- A fixed axle for a belt roller in a vacuum robot. The roller turns and the axle stands still.
- Datum: middle of the roller.
- Two 6204 ball bearings (20 mm bore, 14 mm wide) sit in the roller with their inner faces 30 mm apart. Each inner ring is 28.6 mm outside.
- The axle rests in two cheeks, 15 mm thick, with inner faces 31 mm from the middle and holes of 20.02 mm. An M6 flat-point set screw in the top of each cheek presses on it, so that it neither turns nor slides.
- Load: 2.7 kN from the belt, always in the same direction.
- The bearings must not be squeezed against each other between 0 and 80 °C.
- 1e-5 Pa, so no rust and no coating that sheds.
- It must come apart by hand tools to change a bearing. 96 a year.

Because the load stands still on the inner rings, they need no press fit. The seats are turned to 19.98 mm, so the bearings slide on, and the same diameter fits the cheeks.

As drawn, the bearings may not come off again by hand. The set screws dent the soft 304 and raise a burr, and a bearing with 0.02 mm of play at most must pass it. A groove 6 mm wide and 0.3 mm deep must be turned at each end, 38.5 mm from the middle. The screw's 4 mm point then presses on its floor, and the burr stays below the seat.

A collar of 26 mm diameter in the middle keeps the rings apart. It is smaller than the inner rings, so it touches nothing that turns. Its length is 29.8 mm against the 30 mm between the bearings. That 0.2 mm of end float keeps them from being squeezed when the parts warm up.

Strength is no issue. Half the load, 1.35 kN, acts 16.5 mm inside each cheek's middle, which gives 22 N m and about 28 MPa in a 20 mm bar.

The axle is 92 mm long, flush with the cheeks' outer faces. It is plain turning from 304 bar, with chamfered ends to lead into bearings and cheeks.

The part in FreeCAD (millimetres):

```python
"""Axle."""

import FreeCAD as App
import Part
from FreeCAD import Vector

AXLE_D, AXLE_MID, AXLE_L = 20, 30, 92
AXLE_SEAT, AXLE_COLLAR = (AXLE_D - 0.02) / 2, AXLE_MID - 0.2


def turned(radius, length, chamfer):
    """A cylinder centred on the origin along Z, with both ends chamfered."""
    cylinder = Part.makeCylinder(radius, length, Vector(0, 0, -length / 2))
    rims = [e for e in cylinder.Edges if isinstance(e.Curve, Part.Circle)]
    return cylinder.makeChamfer(chamfer, rims)


axle = turned(AXLE_SEAT, AXLE_L, 1)
collar = turned(13, AXLE_COLLAR, 0.5)

result = axle.fuse(collar).removeSplitter()
Part.show(result)
```
